- Two of these, one on each side of an arm, form a landing leg of a multirotor with three legs. 600 a year.
- Datum: x outward along the arm from its fold axis, z up from the floor, in mm.
- The arm is a 19.05 square tube, from z = 126 to 145. M3 bolts cross it at x = 97 and 112, z = 135.5.
- With the inner bolt out, the leg turns 55° outward about the outer one.
- The foot stands on the floor between x = 100 and 120.
- Keep clear of a propeller tip that reaches in to x = 88 at z = 91 to 98; leave at least 10.
- With the arm folded, a round motor cap, 22.5 across, sits at x = 70.3, z = 66.5, in the leg's plane.
- Worst landing: 355 N upward at the foot, shared by the two plates.
- Used on grass, gravel and tarmac in dry weather.

The propeller sweeps right above the foot and the motor cap sits just inward of it, so the leg has to go round them. That makes it a C, open outward.

It is routed from 2.4 mm phenolic laminate. A flat profile needs no mould or die.

The knee carries the most bending. It is about 20 mm wide, and each plate takes 178 N at a lever of 68 mm: 12.1 N m / 165 mm³, plus 4 MPa of compression, is about 77 MPa. The stress is higher still above the knee, near x = 66, z = 110, where the leg is only 15.9 mm wide: 178 N at a lever of 46.6 mm is 8.3 N m / 101 mm³, plus 3 MPa of compression, about 85 MPa. A landing test must confirm the margin.

The inner edge runs in radii of 24 to 40 mm, which avoid sharp notches in a brittle sheet. It clears the propeller tip by over 16 mm and the motor cap by about 2.5 mm.

Four 3.2 mm holes along the C take the screws of spacers that tie the two plates together. The foot has a short flat at the floor and a rounded heel.

CAD program (build123d, mm):

```python
"""Leg plate, drawn lying flat: x outward along the arm, y up from the floor (the brief's z)."""

from build123d import *

TUBE = 19.05
PLATE = 2.4
ARM_TOP = 145
ARM_MID = ARM_TOP - TUBE / 2
M3_CLEAR = 3.2
LEG_OUTLINE = [(123, 144, 3), (87, 144, 30), (19, 73, 48), (60, 20, 70), (101, 0, 20), (118, 0, 5), (118, 17, 5), (72, 38, 40), (50, 73, 24), (77, 113, 30), (123, 126, 5)]
LEG_LOCK_AT, LEG_PIVOT_AT = 97, 112
LEG_SPACERS = [(107, 13), (63, 36), (54, 94), (78, 120)]


def rounded_outline(corners):
    """A face through corners (x, y, radius)."""
    with BuildSketch() as sketch:
        with BuildLine():
            FilletPolyline([c[:2] for c in corners], radius=[c[2] for c in corners], close=True)
        make_face()
    face = sketch.sketch.face()
    return face if face.normal_at().Z > 0 else -face


with BuildPart() as plate:
    with BuildSketch():
        add(rounded_outline(LEG_OUTLINE))
        with Locations([(LEG_LOCK_AT, ARM_MID), (LEG_PIVOT_AT, ARM_MID)] + LEG_SPACERS):
            Circle(M3_CLEAR / 2, mode=Mode.SUBTRACT)
    extrude(amount=PLATE)

result = plate.part
```
